A cable elbow on a nutrunner swivels on a tubular neck. Design the ring it stands on, which also limits its swing. 300 a year, in oil mist.

Heights are from the neck's shoulder, which is 31.07 in diameter. The neck above it is 21.07 for a press fit. The elbow's underside, about 30.6 round, lies at height 14.5, and an M6 screw on the neck's axis clamps it down.

That underside has a curved slot: mean radius 12.9, 2.8 wide, 3.5 deep, with 339° between the centres of its rounded ends. With the elbow forward, the slot's middle lies 22.5° clockwise from straight back, seen from above. The elbow must swing 140° clockwise and 185° anticlockwise, then stop.

Somebody may pull the cable with 100 N, 86 mm from the neck's axis.

The clamp may slip, so the stop has to take the whole pull: 100 N × 86 mm / 12.9 mm = 667 N. A dog on the top face enters the elbow's slot. It is 2.6 wide and 3.2 high, which leaves 0.1 at each side and 0.3 above, so the elbow still rests on the flat face.

The dog spans 15° between the centres of its round ends and stands straight back, which gives the two swings asked for. Its foot has 14 mm², so the shear is about 47 MPa. Aluminium 6061-T6 is enough.

The ring is 14.5 high with a 21.00 bore, a 0.07 press on the neck. Outside it is 31.6 round, just over the shoulder, and runs forward into a smaller nose that ends 19 from the axis. Dog, outline and bore are milled in one holding, so the dog stays true to the bore. Anodising finishes it.

The model, in CadQuery:

```python
"""Collar. z runs up the neck's axis, with the neck's shoulder at 24.5 and the elbow's underside at 39; y points forward."""

from math import acos, cos, degrees, radians, sin
import cadquery as cq


def polar(r, angle):
    return r * cos(radians(angle)), r * sin(radians(angle))


NECK_D = 31
NECK_JOURNAL = 21
COLLAR_Z = 24.5
ELBOW_Z = 39
COLLAR_D_OUT, COLLAR_NOSE_R, COLLAR_NOSE = NECK_D + 0.6, 9, 19  # the collar runs forward in a nose under the elbow's arm
LEAD_IN = 0.3
DOG_R = 12.9
DOG_W = 2.6
DOG_H = 3.2
DOG_ARC = 15


def dog_track(z):
    """The outline of the collar's dog."""
    half = DOG_ARC / 2
    inner, outer = DOG_R - DOG_W / 2, DOG_R + DOG_W / 2
    return (
        cq.Workplane("XY", origin=(0, 0, z))
        .moveTo(*polar(outer, -90 - half))
        .threePointArc((0, -outer), polar(outer, -90 + half))
        .tangentArcPoint(polar(inner, -90 + half), relative=False)
        .threePointArc((0, -inner), polar(inner, -90 - half))
        .tangentArcPoint(polar(outer, -90 - half), relative=False)
        .close()
    )


def collar_outline():
    """Round, with tangents forward to a smaller round."""
    nose = COLLAR_NOSE - COLLAR_NOSE_R
    x, y = polar(1, 90 - degrees(acos((COLLAR_D_OUT / 2 - COLLAR_NOSE_R) / nose)))
    wide, narrow = (
        [(side * r * x, centre + r * y) for side in (-1, 1)]
        for r, centre in ((COLLAR_D_OUT / 2, 0), (COLLAR_NOSE_R, nose))
    )
    return (
        cq.Workplane("XY", origin=(0, 0, COLLAR_Z))
        .moveTo(*wide[0])
        .threePointArc((0, -COLLAR_D_OUT / 2), wide[1])
        .lineTo(*narrow[1])
        .threePointArc((0, COLLAR_NOSE), narrow[0])
        .close()
    )


collar = (
    collar_outline()
    .extrude(ELBOW_Z - COLLAR_Z)
    .faces(">Z")
    .workplane(origin=(0, 0, ELBOW_Z))
    .hole(NECK_JOURNAL)
)
# the bore's lead-in; its radius lies between the nose's and the collar's
collar = collar.faces("<Z").edges(cq.selectors.RadiusNthSelector(1)).chamfer(LEAD_IN)
collar = collar.union(dog_track(ELBOW_Z).extrude(DOG_H))

result = collar
```
